Two of these, one on each side, carry a small syringe that works as the lifting cylinder of a toy; 40,000 a year.

Datum is the fixed 2 mm pivot pin on which they turn; x runs along the syringe, y up, in mm.
- Syringe: axis at y = 15, 13.7 outside. Its finger flange, 1.9 thick, is centred at x = 73 and enters the cheek 10.6 wide.
- Nozzle plate: 2.5 thick, with an 11 high tab centred at (9.2, 10.5).

The assembly tilts from 4 to 55 degrees. A floor lies 6.7 below the pivot. A fixed 2 mm pin stands at (−9, 29) at the lowest tilt and (17.4, 24.9) at the highest. At the lowest tilt, a board overhead is at y = 29.3 for x = 78 and falls 1 in 10 beyond.

The lift takes 0.6 N; someone raising the load by hand pulls with 3.3 N, and a hard thumb on the pump while the load is held down gives 10 N. No glue.

At these loads, plain 2.5 mm paper-faced foam board is enough, die cut, with a 2.3 mm hole as the bearing. At 10 N each cheek bears on its 2 mm pin with 5 N, which is 1.25 N per mm of width on each of its two paper faces; such paper crushes at about 2 N per mm.

The flange decides the front. Its slot is 1.5 by 10.6 mm, 0.4 mm tighter than the flange. In the 18 mm high arm that would leave 3.7 mm of board at each end, so the arm grows into a head 27 mm high and 11 mm long, with 8.2 mm at each end. The head's top is at 28.5 mm and passes 0.8 mm under the board overhead.

The neighbours decide the tail. It is rounded to 6 mm below the pivot and clears the floor by 0.7 mm at every tilt. The top edge falls 3 mm towards the tail, which keeps it 2 mm clear of the fixed pin at full tilt. The nozzle plate's slot is 11 by 2.1 mm.

CAD program (build123d, mm):

```python
"""Cheek."""

from collections import namedtuple
from math import asin, cos, sin
from build123d import *

BOARD = 2.5
TAB = 11
PINCH = 0.4  # slots are this much narrower than the board or flange that they grip
NIB = 0.5
RUN_HOLE = 2.3
OFFSET = 15  # the barrel lies above the pivot, so that nozzle and hose clear the pin
CHEEK_HIGH, HEAD_HIGH, HEAD_LONG, HEAD_AT = 18, 27, 11, 73
EYE_R, HEEL_R = 6, 14  # tail of the cheek
HEEL_DROP = 3  # the top edge falls towards the tail, and stays 2 clear of the fixed pin above it
NOZZLE_PLATE_UP = 10.5
Syringe = namedtuple("Syringe", "bore outside length flange_r wing_r flange_long disc stand_off ml ticks")
RAM = Syringe(12.4, 13.7, 60, 8, 4.5, 23, 14, 13.5, 5, 25)
FLANGE = 1.9
WEB = 1
CONE = 2.5
RAM_MOUTH = HEAD_AT + FLANGE / 2
NOZZLE_PLATE_AT = RAM_MOUTH - RAM.length - CONE - WEB - BOARD / 2


def flange_width(size, reach):
    """Width of a syringe's finger flange at that distance from its axis."""
    lean = asin((size.flange_r - size.wing_r) / (size.flange_long / 2 - size.wing_r))
    return 2 * (size.flange_r - reach * sin(lean)) / cos(lean)


top, bottom = OFFSET + CHEEK_HIGH / 2, OFFSET - CHEEK_HIGH / 2
with BuildPart() as cheek:
    with BuildSketch() as outline:
        Polygon((-EYE_R, -EYE_R), (EYE_R, -EYE_R), (3 * EYE_R, bottom), (HEAD_AT, bottom), (HEAD_AT, top), (-EYE_R, top - HEEL_DROP), align=None)
        fillet(outline.vertices().group_by(Axis.X)[0].sort_by(Axis.Y)[-1], HEEL_R)
        fillet([v for v in outline.vertices() if v.Y < bottom + NIB and v.X < HEAD_AT], EYE_R)
        with Locations((HEAD_AT, OFFSET)):
            RectangleRounded(HEAD_LONG, HEAD_HIGH, 2 * NIB)
            Rectangle(FLANGE - PINCH, flange_width(RAM, RAM.outside / 2), mode=Mode.SUBTRACT)
        with Locations((NOZZLE_PLATE_AT, NOZZLE_PLATE_UP)):
            Rectangle(BOARD - PINCH, TAB, mode=Mode.SUBTRACT)
        Circle(RUN_HOLE / 2, mode=Mode.SUBTRACT)
    extrude(amount=BOARD / 2, both=True)

result = cheek.part
```
